All 96 pistons of a pipetting head hang from this plate and move with it. Their stems are 6.5 mm thick, with heads 7.8 mm wide and 1.5 mm thick, in 8 x 12 at 9 mm pitch about the plate's centre. Each must be able to shift sideways a little to centre itself in its seal, but end play should stay near 0.1 mm, since it is lost volume on every reversal.

A flat drive plate, 4.5 mm thick, lies on top, closes over the piston heads and pushes or pulls with up to 500 N. Both plates move in a pocket of 111 x 86 mm with 6.5 mm corner radii. Over the last 4.5 mm downward the underside pushes four pins with 6 mm heads at x ±45, y ±38.3, then lands on a flat plate. Indoor air, 10 to 30 °C. Make 300 a year.

Each piston gets a 6.7 mm hole, which leaves its stem 0.1 mm all round, and a recess 8.1 mm wide and 1.6 mm deep for its head. With the drive plate closed over it, the head keeps 0.1 mm of end play.

At 9 mm pitch the recesses stand 0.9 mm apart, so within the array screws fit only in the middle of four pistons. Eight M3 threads go there, with 0.8 mm of metal to the nearest recess. The plate is 4 mm thick: 2.4 mm remains under the piston heads, and M3x8 screws through the drive plate get 3.5 mm of thread without standing out below, where the plate has to land flat.

The outline of 110 x 85 mm clears the pocket by 0.5 mm a side and still covers the four pin heads fully. I mill it from aluminium 6061-T6, with the whole hole field from one datum, and anodise it.

CAD program (CadQuery, mm):

```python
"""Piston plate."""

import cadquery as cq

SIDES = (-1, 1)
WELL_PITCH = 9
WELLS = [((i - 5.5) * WELL_PITCH, (j - 3.5) * WELL_PITCH) for j in range(8) for i in range(12)]
PISTON_D = 6.5
PISTON_HEAD_D = 7.8
PISTON_SEAT = 1.6
INNER_L, INNER_W, INNER_R = 110, 85, 6
PISTON_PLATE_T = 4


def square(a, b=None):
    return [(i * a / 2, j * (b or a) / 2) for i in SIDES for j in SIDES]


DRIVE_PLATE_SCREW_D = 3
DRIVE_PLATE_SCREWS = square(36, 54) + square(90, 36)

plate = (
    cq.Workplane("XY")
    .rect(INNER_L, INNER_W)
    .extrude(PISTON_PLATE_T)
    .edges("|Z")
    .fillet(INNER_R)
    .faces(">Z")
    .workplane(origin=(0, 0, PISTON_PLATE_T))
    .pushPoints(WELLS)
    .cboreHole(PISTON_D + 0.2, PISTON_HEAD_D + 0.3, PISTON_SEAT)
    .faces(">Z")
    .workplane(origin=(0, 0, PISTON_PLATE_T))
    .pushPoints(DRIVE_PLATE_SCREWS)
    .hole(DRIVE_PLATE_SCREW_D)
)

result = plate
```
